Design the anticlockwise propeller, seen from above, for a palm-sized quadcopter with guard rings. It sits on a plain 1.0 mm steel shaft that stands 5 mm above the motor's face; a fixed cap covers that face up to 0.8 mm. The ring round it is at least 42.8 mm across, from 0.6 mm below the face to 7.2 mm above. It should lift 22 g at 38,000 rpm on 1 mN m, and hover at about 30,000 rpm. Owners push it on and pull it off by hand, and it will strike furniture. Two of the four motors turn the other way and take its mirror image. 400,000 a year are needed.

Two blades reach 39 mm across and leave at least 1.8 mm to the ring. The pitch is 32 mm, with the slope capped at 0.55 inside a radius of 9.3, and the chord is widest, 7.4 mm or 6.7 mm seen from above, at a radius of 10.8. Whether this gives 22 g has to be tested.

PP survives blows that would snap a stiffer plastic. A blade of about 0.06 g, centred 10.5 mm out, pulls with 10 N at 38,000 rpm, or about 3 MPa at its root.

The shaft is smooth, so the bore has to grip. It is 1.04 mm, with three flats that the shaft crushes by 0.05 mm each; this tolerates more moulding scatter than a round press fit. The bore is 3.5 mm deep, so the shaft's end stops the hub 0.7 mm above the cap. A 0.6 mm vent lets trapped air out.

The domed hub is hollow, with a 2.8 mm boss tied in by two ribs, which avoids a thick lump that would sink.

Without a mark, nothing would tell this propeller from its mirror image, and a quadcopter with one on the wrong motor tips over at take-off. So both blades have a raised B on top near the hub, 2 mm high seen from above and 0.15 mm proud; one on each keeps the balance. The mirror image's designer is asked to leave this B off, because it still reads B when mirrored, and to put an A of the same size in its place after mirroring. The manual has to show B on the front right and rear left motors, and A on the other two.

The model, in CadQuery:

```python
"""Propeller B, the anticlockwise one. Its origin is on the shaft's axis at the hub's lower end, 1.5 mm above the motor's face; MOTOR_Z and HUB_Z are heights above the quadcopter's feet."""

import math
import cadquery as cq

DRAFT = 1
SIDES = (1, -1)
SHAFT_D = 1
SHAFT_L = 5
MOTOR_Z = 20.4
HUB_D, HUB_Z, HUB_H, HUB_BOSS_D, HUB_VENT_D = 6.4, 21.9, 3.5, 2.8, 0.6
HUB_PLAY, HUB_CRUSH = 0.04, 0.05  # the bore is clear of the shaft, and three flats in it grip at any size that the mould gives
HUB_BORE = MOTOR_Z + SHAFT_L - HUB_Z  # the shaft's end stops the hub clear of the cap
BLADE_ROWS = [(2.1, 1.2, -1.7, 1.05), (5, 1.8, -2.9, 1), (7.9, 2.3, -3.9, 0.98), (10.8, 2.6, -4.1, 0.92), (13.7, 2.5, -3.3, 0.88), (16.6, 2.1, -2.0, 0.85), (19.5, 1.3, -0.6, 0.82)]
BLADE_SECTION = [(0, 0.4), (0.05, 0.88), (0.3, 1), (0.7, 0.96), (0.95, 0.88), (1, 0.4)]  # share of the chord, of the thickness; PP fills no finer edge
BLADE_Z, BLADE_PITCH, BLADE_STEEPEST, BLADE_CAMBER = 3.3, 32, 0.55, 0.05  # pitch and camber
LETTER_X, LETTER_Y, LETTER_RISE = 5.2, -1.6, 0.17  # lower left corner; the rise is upright, which makes 0.15 square to the sloping blade
LETTER_B = [(0, 0), (1.2, 0), (1.5, 0.3), (1.5, 0.75), (1.3, 1), (1.5, 1.25), (1.5, 1.7), (1.2, 2), (0, 2)]


def tan(angle):
    return math.tan(math.radians(angle))


def moved_in(points, by):
    """An anticlockwise polygon with its sides moved inward."""
    out = []
    for a, b, c in zip([points[-1], *points[:-1]], points, [*points[1:], points[0]]):
        m, n = (cq.Vector(p[1] - q[1], q[0] - p[0]).normalized() for p, q in ((a, b), (b, c)))
        out.append((cq.Vector(b) + (m + n) * (by / (1 + m.dot(n)))).toTuple()[:2])
    return out


def prism(points, z0, z1, lean, at):
    """An outline, true at height `at`, drawn from z0 to z1; it narrows upward by `lean` degrees."""
    wires = [cq.Wire.makePolygon([cq.Vector(*p, z) for p in moved_in(points, (z - at) * tan(lean))], close=True) for z in (z0, z1)]
    return cq.Workplane(obj=cq.Solid.makeLoft(wires, True))


def post(d, z0, z1, lean):
    """A round post or core pin, d across at z0, that narrows toward z1."""
    height = z1 - z0
    return cq.Workplane(obj=cq.Solid.makeCone(d / 2, d / 2 - height * tan(lean), height, cq.Vector(0, 0, z0)))


def turned(points):
    """A profile (radius, z) revolved about an upright axis."""
    return cq.Workplane("XZ").polyline(points).close().revolve(360, (0, 0), (0, 1))


def mean_line(row):
    """Points of a blade's section, from the leading to the trailing edge."""
    r, lead, trail, _ = row
    slope = min(BLADE_PITCH / (2 * math.pi * r), BLADE_STEEPEST)
    points = []
    for u, _ in BLADE_SECTION:
        y = lead + (trail - lead) * u
        points.append(cq.Vector(r, y, BLADE_Z + slope * y + 4 * BLADE_CAMBER * (lead - trail) * u * (1 - u)))
    return points


def blade():
    sections = []
    steps = list(range(len(BLADE_SECTION)))
    for row in BLADE_ROWS:
        back, face = ([p + cq.Vector(0, 0, way * row[3] * share / 2) for p, (_, share) in zip(mean_line(row), BLADE_SECTION)] for way in SIDES)
        sections.append(cq.Wire.assembleEdges([
            cq.Edge.makeSpline(back, parameters=steps),
            cq.Edge.makeLine(back[-1], face[-1]),
            cq.Edge.makeSpline(face[::-1], parameters=steps),
            cq.Edge.makeLine(face[0], back[0]),
        ]))
    return cq.Workplane(obj=cq.Solid.makeLoft(sections))


def letter():
    """A raised B on the blade along +x. Mirrored it still reads B, so the mirror image needs an A in its place."""
    low, high = BLADE_Z - 1.5, BLADE_Z + 1.5
    body = prism([(LETTER_X + x, LETTER_Y + y) for x, y in LETTER_B], low, high, DRAFT, BLADE_Z)
    body = body.intersect(blade().translate((0, 0, LETTER_RISE)))
    x0, x1 = LETTER_X + 0.35, LETTER_X + 1.05
    for y in (0.35, 1.175):
        y0, y1 = LETTER_Y + y, LETTER_Y + y + 0.475
        body = body.cut(prism([(x0, y0), (x1, y0), (x1, y1), (x0, y1)], low, high, -DRAFT, BLADE_Z))
    return body


def hub_hollow():
    inner = HUB_D / 2 - 0.75
    return turned([(0, 0), (inner, 0), (inner - 0.06, HUB_H + 0.3), (inner - 0.5, HUB_H + 1.3), (0, HUB_H + 1.3)])


def hub_vent():
    return post(HUB_VENT_D, HUB_BORE, HUB_H + HUB_D, -DRAFT)


hub_r = HUB_D / 2
propeller = (
    cq.Workplane("XZ")
    .moveTo(0, 0)
    .lineTo(hub_r, 0)
    .lineTo(hub_r, HUB_H)
    .threePointArc((hub_r * math.sqrt(0.5), HUB_H + hub_r * math.sqrt(0.5)), (0, HUB_H + hub_r))
    .close()
    .revolve(360, (0, 0), (0, 1))
)
for feature in (blade(), letter()):  # one letter on each blade, for balance
    propeller = propeller.union(feature).union(feature.rotate((0, 0, 0), (0, 0, 1), 180))
propeller = propeller.cut(hub_hollow())
propeller = propeller.union(post(HUB_BOSS_D, 0, HUB_H + 1.5, -DRAFT))
ribs = cq.Workplane(origin=(0, 0, 1.5)).box(HUB_D - 0.8, 0.8, HUB_H - 0.1, centered=(True, True, False))
propeller = propeller.union(ribs)  # two ribs tie the boss to the dome
grip = SHAFT_D / 2 - HUB_CRUSH
flats = cq.Workplane().polygon(3, 4 * (grip + HUB_BORE / 2 * tan(0.5))).extrude(HUB_BORE, taper=0.5)
propeller = propeller.cut(cq.Workplane().circle((SHAFT_D + HUB_PLAY) / 2).extrude(HUB_BORE).intersect(flats))
propeller = propeller.cut(turned([(0, 0), (SHAFT_D / 2 + 0.2, 0), (grip, 0.4), (0, 0.4)]))  # lead-in
propeller = propeller.cut(hub_vent())

result = propeller
```
